Between a pipette's thumb cap and its plunger shaft goes a stem that carries pushes of up to 35 N and a setting torque of up to 60 N·mm, 30,000 a year. Heights are from its lower face, which rests on the shaft's 8 mm shoulder and, after up to 13.3 mm of travel, lands on a sprung flange with a 9 mm hole inside an 11.4 mm bore, and sinks 3 mm further; a knurled 6 mm spigot rises 12 mm from the shoulder, and an acetal nut with an 11.24 mm bore guides the stem as it slides and turns. The cap is 16.1 mm wide inside, with a 15.4 mm snap bead from 28.8 to 29.6 mm, a ceiling at 35.8 mm and a driving rib 1.6 mm wide and 3 mm deep across it, and a service tool must be able to hold the stem from below the cap while the nut is turned.

This stem is a bearing, a stop and a coupling at once. Acetal slides well and is stiff enough to take a press fit, and moulding forms all the details together.

The outside is 11 mm, with 0.12 mm of play a side in the nut. Half a degree of draft over 28.8 mm would take 0.5 mm off the diameter and let the knob wobble, so the mould parts along the stem and needs none. Cores from both ends form the bore.

The lower face meets the sprung flange on a ring from 9 to 10.4 mm across: 35 N / 21.3 mm² = 1.64 MPa. The bore is 5.92 mm, 0.08 mm tight on the spigot, whose knurl takes the torque.

A 16.1 mm flange holds the cap. The rebate under it is 1 mm high for a 0.8 mm bead, so the bead clicks in despite moulding scatter. A 1.7 mm slot across the top takes the rib, and two 1.4 mm holes in the flange take the service tool.

The part in FreeCAD (millimetres):

```python
"""Knob stem, with its lower face at height 0. Names that end in _Z are heights above the foot of the pipette's handle."""

import FreeCAD as App
import Part
from FreeCAD import Vector

PLAY = 0.2
TIGHT = 0.08
GATE_SINK = 0.4  # a gate's scar lies this far below a face that fits or runs
PITCH = 0.635
TURNS = 18
BLOW_OUT = 3
STROKE = (TURNS + 2) * PITCH
FLOOR_Z, FLOOR_T = 96.5, 2.5  # underside and thickness of the handle's inner floor, which ends the plunger's way up
STEM_D = 11
KNOB_Z = 145
KNOB_H = 9
TOOL_HOLE = 1.4
FLANGE_D, FLANGE_T, LIP, BEAD, CAP_WALL, DRIVE_RIB = 16.1, 2.4, 0.8, 0.35, 2, (1.6, 3)
REBATE_H = LIP + PLAY  # the cap's bead clicks in under the stem's flange with room to spare
SPIGOT_D = 6
SPIGOT_L = 12
STOP_T = 1.5
STOP_Z = FLOOR_Z + FLOOR_T + BLOW_OUT
STEM_Z = STOP_Z + STOP_T + STROKE

r, rim, seat = STEM_D / 2, FLANGE_D / 2, (SPIGOT_D - TIGHT) / 2
flange, top = KNOB_Z - STEM_Z, KNOB_Z + KNOB_H - CAP_WALL - STEM_Z
rebate, back = rim - BEAD - 0.05, flange + FLANGE_T

# (radius, height) of a round piece
points = [(seat + 0.3, 0), (r - 0.3, 0), (r, 0.3), (r, flange), (rebate, flange), (rebate, flange + REBATE_H),
          (rim, flange + REBATE_H), (rim, back - 0.8), (rim - 0.5, back), (r, back), (r - 0.1, top),
          (seat + 0.6, top), (seat + 0.3, SPIGOT_L), (seat, SPIGOT_L), (seat, 0.3)]
outline = Part.makePolygon([Vector(u, 0, v) for u, v in points + points[:1]])
stem = Part.Face(outline).revolve(Vector(0, 0, 0), Vector(0, 0, 1), 360)

# round the corners where the flange meets the stem
corners = [e for e in stem.Edges
           if isinstance(e.Curve, Part.Circle) and abs(e.Curve.Radius - r) < 1e-4
           and min(abs(e.Curve.Center.z - flange), abs(e.Curve.Center.z - back)) < 1e-4]
stem = stem.makeFillet(0.3, corners)

# takes the cap's rib
slot_w, slot_l = DRIVE_RIB[0] + 0.1, STEM_D + 1
stem = stem.cut(Part.makeBox(slot_w, slot_l, DRIVE_RIB[1] + 1,
                             Vector(-slot_w / 2, -slot_l / 2, top - DRIVE_RIB[1] - PLAY)))

# a tool holds the knob here during calibration
for x in (r + 1.05, -r - 1.05):
    stem = stem.cut(Part.makeCylinder(TOOL_HOLE / 2, FLANGE_T, Vector(x, 0, flange)))

# a flat for the gate
stem = stem.cut(Part.makeBox(1, STEM_D, FLANGE_T, Vector(rim - GATE_SINK, -STEM_D / 2, flange + REBATE_H)))

result = stem
Part.show(result)
```
